Service staff take this lid off the rear of a servo motor to reach the position sensor, and it must keep out dust and splashed water to IP54 when closed. It closes a round room with a 94 mm bore, machined 7 mm deep, in a flat seat about 138 mm wide, where M4 threads 9.2 mm deep lie at (±41.5, ±45) from the axis; the sensor ends 5.5 mm ahead of the seat, and 38 mm is free behind it. The maker's name needs a field on the outside, and 10,000 lids are needed a year.

Only the seal and the seat need accuracy, so the lid is die cast in A380 and turned just there. A spigot 6 mm long enters the bore with 0.06 mm of play and carries a 1.5 mm O-ring. It is hollow, which gives the sensor room and keeps the wall thin.

The screw holes lie 61 mm from the axis, outside the O-ring, so they need no seals of their own. The plate is 4 mm thick; M4 x 12 screws then engage 8 mm.

A domed band runs across the lid, 13.2 mm high, and its middle is hollowed to a 2.5 mm wall so that it cools evenly. Its ends have pockets for the same reason. Flat floors 3 mm deep would leave up to 6 mm of metal there, so the pockets' floors follow the roof 2.5 mm below it, which makes them 6.6 mm deep at their inner ends and 2.8 mm at their outer ones. The rib between pocket and hollow stays about 7 mm thick, so the first castings must be checked there for pores. A raised field, about 49.5 x 9.5 mm on top after draft, takes the name. An O-ring makes a lid stick, so two opposite notches, 8 mm wide and 1.8 mm deep, let a blade lift it. They too lie outside the seal.

The part in CadQuery (millimetres):

```python
"""Rear cover. z = 0 is its seat."""

from math import cos, radians, sqrt, tan
import cadquery as cq

HALF = 70  # half the frame; also the height of the shaft
TOP_FLAT = 44.3  # half width of the top and bottom flats
SIDE_FLAT = 28  # half height of the side flats
FLANK = 15  # lean of the flanks of the corner recesses
NOTCH_R = 2
WING_R = 2.5  # edges of the side wings of rear housing and cover
STOCK = 0.5  # left on cast faces for machining
DRAFT, CORE_DRAFT, CAST_WALL, FLOOR_R = 1, 2, 3, 0.6
SPIGOT_PLAY = 0.06
GROOVE_W = 2
GROOVE_DEPTH = 1.15
GROOVE_LAND = 2
LEAD_IN = 0.6
REAR_L = 46.5
ARCH_TOP = 57
ARCH_R = 150
ROOM_D = 94
COVER_T, COVER_EDGE = 4, 1.2
COVER_X, COVER_Y, COVER_HOLE = 41.5, 45, 4.5
DOME_R, DOME_H, DOME_WALL = 300, 13.2, 2.5
DOME_CREASE, DOME_END_H = 53, 2  # where the dome starts to fall off, and its height at the sides
BADGE = (50, 10, 0.6)  # the blank field for the maker's name
COVER_SPIGOT_L, COVER_SPIGOT_WALL = 6, 3.5
PRY_X, PRY = 61, (8, 1.8, 1.5)  # two opposite notches in the wings for a blade, which end on the rear housing's rim: wide, deep, high


def four(x, y):
    return [(x, y), (-x, y), (-x, -y), (x, -y)]


def section(corners):
    """A half section (radius, z), revolved about z."""
    return cq.Workplane("XZ").polyline(corners).close().revolve(360, (0, 0, 0), (0, 1, 0))


def at(z, sketch):
    return cq.Workplane("XY", origin=(0, 0, z)).placeSketch(sketch)


def lean(length, angle):
    return length * tan(radians(angle))


def flank_x(y):
    return TOP_FLAT + lean(HALF - y, FLANK)


def rounded(width, height, radius):
    return cq.Sketch().rect(width, height).vertices().fillet(radius)


def spigot(d, length):
    """The turned spigot: seat, O-ring groove and lead-in."""
    r, root = (d - SPIGOT_PLAY) / 2, d / 2 - GROOVE_DEPTH
    groove = length - GROOVE_LAND - GROOVE_W
    return section([(0, 0), (r, 0), (r, groove), (root, groove), (root, groove + GROOVE_W), (r, groove + GROOVE_W),
                    (r, length - LEAD_IN), (r - LEAD_IN, length), (0, length)])


def cover_outline(inset):
    """The rear housing's end, arched at top and bottom, with its wings cut short."""
    shift, wing_y = inset / cos(radians(FLANK)), SIDE_FLAT - inset
    quarter = [(flank_x(HALF) - shift, HALF), (flank_x(wing_y) - shift, wing_y), (flank_x(SIDE_FLAT) + 5, wing_y)]
    half = [*quarter, *[(x, -y) for x, y in quarter[::-1]]]
    corners = [*half, *[(-x, y) for x, y in half[::-1]]]
    arch_y = ARCH_TOP + inset - ARCH_R
    return (
        cq.Sketch()
        .polygon([*corners, corners[0]])
        .vertices(">>X[-2] or <<X[-2]")
        .fillet(NOTCH_R + inset)
        .reset()
        .push([(0, arch_y)])
        .circle(ARCH_R - inset, mode="i")
        .reset()
        .push([(0, -arch_y)])
        .circle(ARCH_R - inset, mode="i")
        .reset()
        .vertices(">Y or <Y")
        .fillet(NOTCH_R - inset)
        .reset()
    )


def dome(height):
    """The ball of which the cover's dome is a part."""
    return cq.Workplane("XZ", origin=(0, 0, DOME_R - height)).sphere(DOME_R)


def roof(wall=0):
    """The band seen along y, with its falling ends; a wall sets it that far below the outside."""
    side, crease = HALF - lean(REAR_L, DRAFT), DOME_R - DOME_H - sqrt(DOME_R ** 2 - DOME_CREASE ** 2)
    fall = (-DOME_END_H - crease) / (side - DOME_CREASE)
    half = [(side + 5, wall - DOME_END_H + 5 * fall), (DOME_CREASE - 15, wall + crease - 15 * fall)]
    corners = [(side + 5, wall + 1), *half, *[(-x, z) for x, z in half[::-1]], (-side - 5, wall + 1)]
    return cq.Workplane("XZ").polyline(corners).close().extrude(HALF, both=True)


def cover_core():
    """The cover's hollows: inside the spigot, under the dome, in each wing, and the two notches."""
    inset, hollow = lean(REAR_L, DRAFT), ROOM_D / 2 - COVER_SPIGOT_WALL
    floor = DOME_WALL - COVER_T

    mouth = (
        cq.Sketch()
        .circle(hollow - 1.35)
        .rect(2 * HALF, 2 * (SIDE_FLAT - inset - DOME_WALL - 0.3), mode="i")
        .clean()
        .vertices(">Y or <Y")
        .fillet(3)
        .reset()
    )
    under_dome = at(floor + 1, mouth).extrude(-DOME_H, taper=4).intersect(dome(DOME_H - DOME_WALL))

    in_spigot = (
        section([(0, COVER_SPIGOT_L), (hollow, COVER_SPIGOT_L), (hollow - 0.5, floor), (0, floor)])
        .faces("<Z")
        .edges("%CIRCLE")
        .fillet(0.8)
    )

    # the floor of a wing's pocket follows the roof and leaves DOME_WALL
    wings = (
        cq.Sketch()
        .rect(2 * (HALF - inset - 8), 2 * (SIDE_FLAT - inset - PRY[1] - CAST_WALL + 0.5))
        .circle(ROOM_D / 2 + 1.5, mode="s")
        .clean()
        .vertices(">Y or <Y")
        .fillet(2)
        .reset()
    )
    in_wings = (
        at(STOCK, wings)
        .extrude(-(DOME_H - DOME_WALL), taper=6)
        .intersect(dome(DOME_H - DOME_WALL))
        .intersect(roof(DOME_WALL))
    )

    notches = (
        cq.Sketch()
        .push([(side * PRY_X, side * (SIDE_FLAT - inset)) for side in (1, -1)])
        .rect(PRY[0], 2 * PRY[1])
        .reset()
        .vertices()
        .fillet(1.5)
        .reset()
    )
    pry = at(STOCK, notches).extrude(-(STOCK + PRY[2]), taper=6).faces("<Z").edges().fillet(FLOOR_R)

    return in_spigot.union(under_dome).union(in_wings).union(pry)


def on_crown_rim(edge):
    """Whether an edge of the band lies between its crown and its walls."""
    centre = edge.Center()
    return edge.BoundingBox().zmax < -1 and (abs(centre.y) > SIDE_FLAT / 2 or abs(centre.x) > HALF - 5)


def cover_body():
    inset = lean(REAR_L, DRAFT)
    side = HALF - inset
    band = (
        at(0, rounded(2 * side, 2 * (SIDE_FLAT - inset), WING_R - inset))
        .extrude(-(DOME_H + 1), taper=CORE_DRAFT)
        .intersect(dome(DOME_H))
        .intersect(roof())
        .edges()
        .filter(on_crown_rim)
        .fillet(COVER_EDGE)
    )
    badge = (
        at(DOME_WALL - DOME_H, rounded(*BADGE[:2], 1.5))
        .extrude(-(DOME_WALL + 1), taper=5)
        .intersect(dome(DOME_H + BADGE[2]))
    )
    return (
        at(0, cover_outline(inset))
        .extrude(-COVER_T, taper=CORE_DRAFT)
        .faces("<Z")
        .edges()
        .fillet(COVER_EDGE)
        .union(band)
        .union(badge)
        .union(spigot(ROOM_D, COVER_SPIGOT_L))
        .cut(cover_core())
    )


holes = cq.Workplane("XY", origin=(0, 0, -20)).pushPoints(four(COVER_X, COVER_Y)).circle(COVER_HOLE / 2).extrude(40)

result = cover_body().cut(holes)
```
